A carriage is pulled by a toothed belt 16 mm wide, which lies teeth down in a block with twelve grooves over 60 mm. This part presses the belt into them. From the middle of the grooves, the block has four holes for M4 screws, 14 mm to each side and 16 mm each way along the belt; the screws can only be reached from below. The belt pulls 680 N at most, and its 25° tooth flanks turn that into 320 N of lift. At one end a bearing housing hangs 5.8 mm above the belt's back. Beside the belt's centreline there is 24 mm of room on one side and 26 mm on the other. Forty are needed yearly.

Thickness is what the neighbours squeeze. A 5 mm plate passes under the bearing housing with 0.8 mm to spare, and steel makes that enough: 320 N over the 28 mm between screws gives 2,240 N mm on a section modulus of 250 mm³, or 9 MPa.

It is laser-cut from S235 and blackened, 60 mm long to cover all twelve teeth and 38 mm wide, so 5 mm of steel lies outside each row of screw centres. The four holes are tapped M4 in the plate itself. The screws come up from below, and no nut has to be held in the narrow space above. Between the screws the belt has 4 mm free on each side.

The part in CadQuery (millimetres):

```python
"""Belt clamp. The belt runs along y, and the middle of its grooves lies at x = 26, y = 2; z = 0 is the underside, on the belt's back."""

import cadquery as cq

MAST_X = 1280
RAIL_HEIGHT = 27
BELT_X = 1256
CARRIAGE = (12, 204)
BLOCK_HEIGHT = 23
CARRIAGE_X = MAST_X - RAIL_HEIGHT - BLOCK_HEIGHT - CARRIAGE[0]
CLAMP_PLATE = (38, 60, 5)
CLAMP_MIDDLE = (BELT_X - CARRIAGE_X - CARRIAGE[0], 2)

result = (
    cq.Workplane("XY", origin=(*CLAMP_MIDDLE, 0))
    .box(*CLAMP_PLATE, centered=(True, True, False))
    .edges("|Z")
    .fillet(2)
    .faces(">Z")
    .workplane(origin=(*CLAMP_MIDDLE, CLAMP_PLATE[2]))
    .rarray(28, 32, 2, 2)
    .hole(4)
)
```
